Paint and air lines run through the robot's hollow wrist inside a corrugated liner, 29.6 mm outside. At each end the liner passes through a gear with a 50 mm bore. Something must hold the liner in that bore, turn with the gear, and keep grease in the gear room and away from the lines.

Measure from the gear's end face, positive into the bore. The bore is at least 30 mm deep and starts with a recess 53.4 mm in diameter and 2 mm deep. A steel ring bolted on afterwards stops 0.5 mm short of the end face and can press on whatever fills the recess. The liner leaves on the inner side and bends sharply there as the wrist tilts; the lines come in from the other side. Expect grease, solvent and constant flexing. Two a robot, 600 a year.

One soft ring can grip the liner, seal the bore and give way as the liner bends. It is compression-moulded in FKM, which stands the grease and hydrocarbon solvents such as xylene; at 600 a year a simple mould pays. Ketones and esters such as acetone and butyl acetate, common in paint thinners, swell FKM badly. For booths that use them, the cuff must be moulded in FFKM, to the same sizes.

The body is 50.4 mm in the 50 mm bore, and the grip is 29.2 mm on the 29.6 mm liner: 0.4 mm tight on each. The grip is 10 mm long. A collar 52.8 mm across and 2.9 mm thick sits in the recess. Only 2.5 mm is left there once the steel ring is on, so it is squeezed by 0.4 mm and can't creep out.

On the inner side the hole widens to 38 mm, so the liner bends over a slope and not over an edge. On the other side it opens to 40 mm for the lines. The inner end tapers outside to start it in the bore. The mould parts at the collar's shoulder, which keeps flash off both sealing bands.

CAD program (build123d, mm):

```python
"""Liner cuff."""

import math
from collections import namedtuple
from build123d import *

ARM_LENGTH = 1000
WRIST_X = 1430  # elbow to where the first oblique axis crosses axis 4
WRIST_SPAN = 130  # between the crossings of the two oblique axes
OBLIQUE = 35  # lean of each oblique axis; four times this is the full bend
TOOL_FACE = 104  # second crossing to the tool face
EDGE = 0.5  # lead-in chamfers
PLAY, WIDE_PLAY = 0.04, 0.2  # off the diameter of a pilot, and of a large one
GRIP = 0.01  # on the radius of a pressed bearing's journal, m5, and off that of its seat, N7; the crank pin and its bore have it too
EASE = 0.015  # off the radius of a journal that a thin ring or a cone slides on, g6, and on that of a thin ring's seat, H7
SHIM = 0.5  # nominal; picked at assembly to preload each pair of taper bearings, to set each bevel mesh and to fill each clamp
CLEAR = {3: 3.4, 4: 4.5, 5: 5.5, 6: 6.6, 8: 9, 10: 11, 12: 13.5, 16: 17.5, 20: 24}
BACKLASH, PINION_BACKLASH = 0.015, 0.045  # off the teeth of each wrist wheel, as these come after the reduction; the pinions allow for their fixed centres
Spur = namedtuple("Spur", "module teeth low high backlash", defaults=(BACKLASH,))
CENTRE_WHEEL, CENTRE_PINION = Spur(2.5, 92, 0, 25, 0.1), Spur(2.5, 20, 0, 32, 0.1)
TURRET_Z = 225
SLEEVE_D = 100
SLEEVE_FLANGE = 6
FLEX_D = 29.6
ARM_HALF = 115
CAP_D = 98
CAP_T = 10
CAP_SHEET = 2
TRUNNION_D = 50
TRUNNION_JOURNAL = 40  # ground; the load keeps to one side of the cones, so they may slide on it and follow the nut
PAIR_IN = 36
PAIR_NUT = (22, 20, 4, 46)
PAIR_SCREW_Y = 103
Eye = namedtuple("Eye", "z radius pin span bearing")
CRANK_EYE, TAIL_EYE = Eye(0, 43, 40, 146, "Elbow bearing"), Eye(ARM_LENGTH, 36, 30, 140, "Rod bearing")  # 70 kN when the brake falls at full stretch
LUG_SEAT, LUG_SEAT_LENGTH, LUG_RAMP, PIN_LEAD = 32, 35, 3, 2
PIN_NOSE = 5  # the rod pin's thinner nose finds shims and cones ahead of its lead-in
KEEL_OUT = 80
WHEELS = {"Roll": Spur(1.5, 88, 311, 321), "Bend": Spur(1.5, 88, 295, 307), "Turn": Spur(1.5, 88, 282, 292)}
END_PINION, MIDDLE_PINION, PINION_LENGTH = Spur(1.5, 20, 0, 12, PINION_BACKLASH), Spur(1.5, 20, 13, 28, PINION_BACKLASH), 41
Tube = namedtuple("Tube", "d wall start end pin nose relief")  # pin: the radius at which its cross pins end inside; relief: width of the cut beside a dog
TUBES = {"Roll": Tube(110, 2.5, 343, 1325, 48, 25, 6), "Bend": Tube(90, 2.5, 324, 1325, 39, 19, 4), "Turn": Tube(76, 2, 305, 1335, 30, 31, 8)}
TUBE_LAP = 35
TUBE_PLAY = 0.4
NOSE_CONE = (1.5, 4)  # lead-in of each spigot: off its radius, and its length
NOSE_ENDS = {name: tube.end - tube.nose - WRIST_X for name, tube in TUBES.items()}
GUIDE_X, GUIDE_WIDTH, GUIDE_PLAY = 1290, 6, 0.6
GUIDE_SEATS = {"Roll": 170, "Bend": TUBES["Roll"].d - 2 * TUBES["Roll"].wall, "Turn": TUBES["Bend"].d - 2 * TUBES["Bend"].wall}
Bevel = namedtuple("Bevel", "teeth cone inner outer apex way")  # cone angle and cone distances; way: the side of the apex that it lies on
ADDENDUM = 0.8
LEAN = math.radians(OBLIQUE)
APEX = WRIST_SPAN / 2 / math.cos(LEAN)  # where the two oblique axes meet


def bevel_pair(teeth, mate, inner, outer):
    """A gear on a straight axis and the concave ring on the oblique axis that it turns."""
    cone = math.degrees(math.atan2(math.sin(LEAN), mate / teeth - math.cos(LEAN)))
    return Bevel(teeth, cone, inner, outer, 0, -1), Bevel(mate, 180 - OBLIQUE - cone, inner, outer, 0, 1)


TURN_GEAR, IDLER_BACK = bevel_pair(28, 39, 51, 61)
BEND_GEAR, BEND_RING = bevel_pair(33, 46, 64, 73)
IDLER_FRONT, COUPLING = Bevel(46, 90 - OBLIQUE, 73, 84, APEX, -1), Bevel(62, 90 - OBLIQUE, 103, 113, APEX, -1)
NECK_END = -88
NECK_SEAT = -80
SEAM = -20
RACE_LOW = -2
RACE_HIGH = 6
BAND_R = 94
SET_BACK = 3
TONGUE = 2.5
NIP = 0.2
JOURNAL_END = NECK_END + SET_BACK
TONGUE_END = NECK_END + TONGUE
LINER_COLLAR, LINER_RECESS, LINER_SEAT, CUFF_SQUEEZE = 26.7, 2, 24, 0.4
MOUNT_R = 86
MOUNT_END = -104
RETAINER_T = 4
TOOL_D = 125
TOOL_PILOT = 63
TOOL_BORE = 50
Motor = namedtuple("Motor", "square circle screw pilot shaft shoulder reach key stator brake cap")
TURRET_MOTOR = Motor(130, 145, 8, 110, 24, 17, 48, 8, 125, 42, 33)
WRIST_MOTOR = Motor(60, 70, 5, 40, 14, 11, 34, 5, 112, 34, 26)


def cone_point(gear, distance, rise=ADDENDUM):
    """The point that lies rise modules above a bevel gear's pitch cone."""
    cone = math.radians(gear.cone)
    high = rise * 2 * distance * math.sin(cone) / gear.teeth
    return distance * math.sin(cone) + high * math.cos(cone), gear.apex + gear.way * (distance * math.cos(cone) - high * math.sin(cone))


def tips(gear):
    return [cone_point(gear, gear.inner), cone_point(gear, gear.outer)]


def stepped(*steps):
    """An outline from (radius, from z, to z) steps."""
    return [(r, z) for r, *ends in steps for z in ends]


def tip_radius(gear):
    return gear.module * (gear.teeth / 2 + 1)


def spigot_radius(name):
    return TUBES[name].d / 2 - TUBES[name].wall - TUBE_PLAY / 2


def pin_outline(eye, fit, nose, *neck):
    """A linkage pin: its head, the points from there to its journal, and the lead-in to its nose."""
    journal, end = eye.pin / 2 + fit, eye.span + SHIM
    neck = neck or [(journal, 0)]
    tip = [(journal - EDGE, z) for z in sorted({end - nose, end})]
    return [*stepped((neck[0][0] - fit + 4, -5, 0)), *neck, (journal, end - nose - PIN_LEAD), *tip, (0, end), (0, -5)]


def nose(name, end):
    """An input ring's spigot with its lead-in, and the collar that its dogs are cut from."""
    spigot, dog_tip = spigot_radius(name), NOSE_ENDS[name] + NOSE_CONE[1]
    return (spigot - NOSE_CONE[0], NOSE_ENDS[name]), (spigot, dog_tip), (TUBES[name].d / 2, dog_tip, end)


RING_BACK = RACE_LOW - 5
CLAMP_FACE = (82.5, RING_BACK, RACE_LOW), (80 - EASE, RACE_LOW, RACE_LOW + TONGUE), (73.2, RACE_LOW + TONGUE, RACE_LOW - SHIM)
PAIR_END, TRUNNION_FACE = PAIR_IN - SHIM, ARM_HALF + CAP_T - CAP_SHEET
PROFILES = {
    "Centre wheel": stepped((tip_radius(CENTRE_WHEEL), 0, CENTRE_WHEEL.high), (100, CENTRE_WHEEL.high, 11), (60, 11, 0)),
    "Centre pinion": stepped((tip_radius(CENTRE_PINION), 0, CENTRE_PINION.high), (TURRET_MOTOR.shaft / 2, CENTRE_PINION.high, 0)),
    "Cable sleeve": stepped((SLEEVE_D / 2 - WIDE_PLAY / 2, 86, TURRET_Z), (70, TURRET_Z, TURRET_Z + SLEEVE_FLANGE), (45, TURRET_Z + SLEEVE_FLANGE, 86)),
    "Liner sleeve": [*stepped((LINER_COLLAR - 0.2, 0.2, LINER_RECESS), (TOOL_BORE / 2 + 0.04, LINER_RECESS, LINER_SEAT)), (22, LINER_SEAT), (17, 16), (17, 8), (22, 0.2)],
    "Liner cuff": [*stepped((LINER_COLLAR - 0.3, TONGUE - SET_BACK - CUFF_SQUEEZE, LINER_RECESS), ((TOOL_BORE + CUFF_SQUEEZE) / 2, LINER_RECESS, LINER_SEAT - 2)), (24, LINER_SEAT), (19, LINER_SEAT),
                   *stepped(((FLEX_D - CUFF_SQUEEZE) / 2, 17, 7)), (20, TONGUE - SET_BACK - CUFF_SQUEEZE)],
    "Crank pin": pin_outline(CRANK_EYE, GRIP, 0),
    "Rod pin": pin_outline(TAIL_EYE, 0, PIN_NOSE, *stepped((LUG_SEAT / 2, 0, LUG_SEAT_LENGTH)), (TAIL_EYE.pin / 2, LUG_SEAT_LENGTH + LUG_RAMP)),
    "Trunnion": stepped((TRUNNION_JOURNAL / 2 - EASE, PAIR_END, KEEL_OUT + SHIM), (TRUNNION_D / 2 - PLAY / 2, KEEL_OUT + SHIM, ARM_HALF), (CAP_D / 2, ARM_HALF, TRUNNION_FACE), (10, TRUNNION_FACE, PAIR_SCREW_Y),
                        (CLEAR[12] / 2, PAIR_SCREW_Y, PAIR_END + PAIR_NUT[1] + 1), (PAIR_NUT[0] / 2, PAIR_END + PAIR_NUT[1] + 1, PAIR_END)),
    "Trunnion nut": stepped((TRUNNION_D / 2, PAIR_END - PAIR_NUT[2], PAIR_END), ((PAIR_NUT[0] - WIDE_PLAY) / 2, PAIR_END, PAIR_END + PAIR_NUT[1]), (0, PAIR_END + PAIR_NUT[1], PAIR_END - PAIR_NUT[2])),
    "End pinion": stepped((tip_radius(END_PINION), 0, END_PINION.high), (12, END_PINION.high, PINION_LENGTH), (WRIST_MOTOR.shaft / 2, PINION_LENGTH, 0)),
    "Middle pinion": stepped((12, 0, MIDDLE_PINION.low), (tip_radius(MIDDLE_PINION), MIDDLE_PINION.low, MIDDLE_PINION.high), (12, MIDDLE_PINION.high, PINION_LENGTH),
                             (WRIST_MOTOR.shaft / 2, PINION_LENGTH, 0)),
    "Turn wheel": stepped((30 + GRIP, 272, 280), (32.5, 280, 282), (tip_radius(WHEELS["Turn"]), 282, 292), (40, 292, 295), (37.5 + GRIP, 295, 305), (spigot_radius("Turn"), 305, 305 + TUBE_LAP),
                          (TOOL_BORE / 2, 305 + TUBE_LAP, 272 + LINER_RECESS), (LINER_COLLAR, 272 + LINER_RECESS, 272)),
    "Bend wheel": stepped((tip_radius(WHEELS["Bend"]), 295, 307), (60, 307, 310), (45.5, 310, 311), (42.5 + GRIP, 311, 324), (spigot_radius("Bend"), 324.5, 324 + TUBE_LAP),
                          (39, 324 + TUBE_LAP, 306), (45, 306, 305), (47.5 + EASE, 305, 295)),
    "Roll wheel": stepped((tip_radius(WHEELS["Roll"]), 311, 321), (62, 321, 329), (56, 329, 330), (52.5 + GRIP, 330, 343), (spigot_radius("Roll"), 343.5, 343 + TUBE_LAP),
                          (48, 343 + TUBE_LAP, 325), (52, 325, 324), (55 + EASE, 324, 311)),
    "Turn input ring": stepped(*nose("Turn", NECK_END), (35 - EASE, NECK_END, TONGUE_END), (TOOL_BORE / 2, TONGUE_END, NOSE_ENDS["Turn"] + LINER_RECESS),
                               (LINER_COLLAR, NOSE_ENDS["Turn"] + LINER_RECESS, NOSE_ENDS["Turn"])),
    "Bend input ring": stepped(*nose("Bend", -94), (52.5, -94, NECK_END), (50 - EASE, NECK_END, TONGUE_END), (43.2, TONGUE_END, NECK_END - SHIM), (39, NECK_END - SHIM, NOSE_ENDS["Bend"])),
    "Roll input ring": stepped(*nose("Roll", -102), (57, -102, -98), (67.5, -98, NECK_END), (65 - EASE, NECK_END, TONGUE_END), (58.2, TONGUE_END, NECK_END - SHIM), (55.5, NECK_END - SHIM, -95),
                               (51.5, -95, -99), (47, -99, NOSE_ENDS["Roll"])),
    "Mounting ring": stepped((MOUNT_R - WIDE_PLAY / 2, MOUNT_END, NECK_SEAT - NIP), (73 + EASE, NECK_SEAT - NIP, NECK_END), (70.5, NECK_END, MOUNT_END)),
    "Seal plate": stepped((92, NECK_SEAT, NECK_SEAT + RETAINER_T), (71, NECK_SEAT + RETAINER_T, NECK_SEAT)),
    "Retainer": stepped((61, NECK_END - RETAINER_T, NECK_END), (41, NECK_END, NECK_END - RETAINER_T)),
    "Tool flange": stepped((TOOL_D / 2, -TOOL_FACE, -93), (37.5, -93, NECK_END), (35 - EASE, NECK_END, TONGUE_END), (TOOL_BORE / 2, TONGUE_END, 6 - TOOL_FACE), (TOOL_PILOT / 2, 6 - TOOL_FACE, -TOOL_FACE)),
    "Turn gear": [*stepped((35 - EASE, JOURNAL_END, NECK_SEAT + SHIM), (37.5, NECK_SEAT + SHIM, -49.5)), (tips(TURN_GEAR)[1][0], -42), *tips(TURN_GEAR)[::-1], (31, -41),
                  *stepped((TOOL_BORE / 2, -47, JOURNAL_END + LINER_RECESS), (LINER_COLLAR, JOURNAL_END + LINER_RECESS, JOURNAL_END))],
    "Bend gear": [*stepped((50 - EASE, JOURNAL_END, NECK_SEAT + SHIM), (52.5, NECK_SEAT + SHIM, -53)), *tips(BEND_GEAR)[::-1], *stepped((40.5, -50, NECK_SEAT), (43 + EASE, NECK_SEAT, JOURNAL_END))],
    "Bend ring": [*tips(BEND_RING), (72.5, RING_BACK), *stepped(*CLAMP_FACE), (tips(BEND_RING)[0][0], RACE_LOW - SHIM)],
    "Clamp ring": stepped(*CLAMP_FACE, (70.5, RACE_LOW - SHIM, RING_BACK)),
    "Idler": [*tips(IDLER_BACK), (61, RACE_LOW), *stepped((65 - PLAY / 2, RACE_LOW, RACE_HIGH + SHIM), (67.5, RACE_HIGH + SHIM, 28)), *tips(IDLER_FRONT)[::-1], (56.5, 33), (tips(IDLER_BACK)[0][0], 2)],
    "Coupling ring": [(BAND_R, SEAM + NIP), (BAND_R, tips(COUPLING)[1][1]), tips(COUPLING)[0],
                      *stepped((83.5, 19, RACE_HIGH + 1), (85.5, RACE_HIGH + 1, RACE_HIGH), (88 + EASE, RACE_HIGH, SEAM + NIP))],
}
for train, tube in TUBES.items():
    PROFILES[f"{train} guide"] = stepped(((GUIDE_SEATS[train] - WIDE_PLAY) / 2, GUIDE_X, GUIDE_X + GUIDE_WIDTH), ((tube.d + GUIDE_PLAY) / 2, GUIDE_X + GUIDE_WIDTH, GUIDE_X))


def outline(points, plane=Plane.XY):
    """A closed sketch through (x, y) or (x, y, corner radius)."""
    with BuildSketch(plane) as sketch:
        Polygon(*[point[:2] for point in points], align=None)
        for x, y, *radius in points:
            if radius:
                fillet(sketch.vertices().sort_by_distance((x, y, 0))[0], radius[0])
    return sketch.sketch


def revolved(points, *cut):
    with BuildPart() as piece:
        revolve(outline(points, Plane.XZ), Axis.Z)
        if cut:
            add(cut, mode=Mode.SUBTRACT)
    return piece.part


result = revolved(PROFILES['Liner cuff'])
```
